Please close the plain sides of a hexagonal drone hub; there are four on each aircraft, 48 a year. The part stiffens the hub and carries a motor controller on its inner face, which needs cooling.

Datum: the middle of the outer face's foot edge, x to the right as seen from inside the hub, y up the slope, mm. The face leans inward by 25.7° and is 152 long up the slope. The deck lies level at its foot, the top plate level at its head.

M4 screws come up through the deck 21 inside the foot edge, at x ±52, and down through the top plate 17 inside the head edge, at x ±45.

Arm blocks stand at both ends. Their upright flanks, turned 30° from the panel's middle plane, meet the face along lines from (±123, 0) to (±85, 152). M4 screws come out of each flank 38 and 132 up that line, 14 in from it.

The controller is 84 × 60, centred on (-28, 91), with M3 threads on 56 × 48. One arm's lift, 276 N, may pass through as shear.

Four neighbours on four edges, none of them square to the face, ask for one sheet with a folded edge towards each. I cut it from 1.5 mm 5052, which bends without cracking at the 2 mm inside radius, and fold it four times: 116° at the foot, 64° at the head, and 117° for an ear at each end.

The ears make it a shear web: the lift of one arm passes to the next block through the sheet's plane, where 1.5 mm is ample for 276 N. They stop short of the foot and head folds, so that the bends don't collide in the corners.

The screws to deck, top plate and blocks arrive from the neighbours' side, and nobody can hold a nut behind a closed panel. So the flanges and ears have 5.4 mm holes for M4 clinch nuts.

The controller screws flat onto the web through four 3.4 mm holes. The aluminium spreads its heat and gives it off outside.

The model, in CadQuery:

```python
"""Side panel."""

import math
import cadquery as cq

CLEAR = {3: 3.4, 4: 4.5, 5: 5.5, 6: 6.6, 8: 8.5, 12: 13.5}
CLINCH_HOLE = {4: 5.4, 5: 6.4, 6: 8.7}
SHEET = 1.5
BEND_R = 2
BLOCK_TOP, BLOCK_FOOT = 82, -55
HIP_HALF = 89
PANEL_FOOT_A, PANEL_TOP_A = 391, 325
PANEL_FLANGE = 25
EAR_SPAN, EAR_W, EAR_SCREWS, EAR_HOLE = (24, 144), 21, (38, 132), 14  # screwed to the blocks' flanks by an ear at each end, the panels are the hub's shear webs; up the seam, and in from it
PANEL_LEAN = math.degrees(math.atan2(PANEL_FOOT_A - PANEL_TOP_A, BLOCK_TOP - BLOCK_FOOT))
PANEL_L = math.hypot(PANEL_FOOT_A - PANEL_TOP_A, BLOCK_TOP - BLOCK_FOOT)
PANEL_FOOT_HOLES, PANEL_TOP_HOLES = [(370, -52), (370, 52)], [(308, -45), (308, 45)]
ESC_AT = (-28, 91)
ESC_PITCH = (56, 48)


def sin(angle):
    return math.sin(math.radians(angle))


def cos(angle):
    return math.cos(math.radians(angle))


def tan(angle):
    return math.tan(math.radians(angle))


SEAM_FOOT_R, SEAM_TOP_R = [(a - HIP_HALF * sin(30)) / cos(30) for a in (PANEL_FOOT_A, PANEL_TOP_A)]  # where a panel's face meets a flank


def setback(angle):
    return (BEND_R + SHEET) * tan(angle / 2)


def flap(half, length, angle, holes, taper=0):
    """A bend and the flap beyond it: x runs along the bend, y away from the flat."""
    height = SHEET + BEND_R
    bend = (
        cq.Workplane("XZ")
        .rect(2 * half, SHEET, centered=(True, False))
        .revolve(angle, (0, height), (1, height))
    )
    leaf = (
        cq.Workplane("XY")
        .polyline([(-half, 0), (half, 0), (half - taper, length), (taper - half, length)])
        .close()
        .pushPoints(holes)
        .circle(CLINCH_HOLE[4] / 2)
        .extrude(SHEET)
        .rotate((0, 0, height), (1, 0, height), angle)
    )
    return bend.union(leaf)


foot, top, fold = 90 + PANEL_LEAN, 90 - PANEL_LEAN, 90 + math.degrees(math.asin(sin(30) * cos(PANEL_LEAN)))
low, high, back = setback(foot), PANEL_L - setback(top), setback(fold)
heel, eave = [r * sin(30) - HIP_HALF * cos(30) for r in (SEAM_FOOT_R, SEAM_TOP_R)]
taper, middle, half = math.degrees(math.atan2(heel - eave, PANEL_L)), sum(EAR_SPAN) / 2, (EAR_SPAN[1] - EAR_SPAN[0]) / 2
wide, narrow = [heel - y * tan(taper) - back / cos(taper) for y in (low, high)]

web = (
    cq.Workplane("XY")
    .polyline([(-wide, low), (wide, low), (narrow, high), (-narrow, high)])
    .close()
    .center(*ESC_AT)
    .rarray(*ESC_PITCH, 2, 2)
    .circle(CLEAR[3] / 2)
    .extrude(SHEET)
)

under = [(s, PANEL_FOOT_A - low - a) for a, s in PANEL_FOOT_HOLES]
over = [(s, PANEL_TOP_A - setback(top) - a) for a, s in PANEL_TOP_HOLES]
foot_flange = flap(wide, PANEL_FLANGE, foot, under, 16).rotate((0, 0, 0), (0, 0, 1), 180).translate((0, low, 0))
top_flange = flap(narrow, PANEL_FLANGE, top, over, 20).translate((0, high, 0))
result = web.union(foot_flange).union(top_flange)

x, y = heel - middle * sin(taper) - back * cos(taper), middle * cos(taper) - back * sin(taper)
for side in (-1, 1):
    screws = [(side * (middle - e), EAR_HOLE - back) for e in EAR_SCREWS]
    ear = (
        flap(half, EAR_W - back, fold, screws)
        .rotate((0, 0, 0), (0, 0, 1), -side * (90 - taper))
        .translate((side * x, y, 0))
    )
    result = result.union(ear)
```
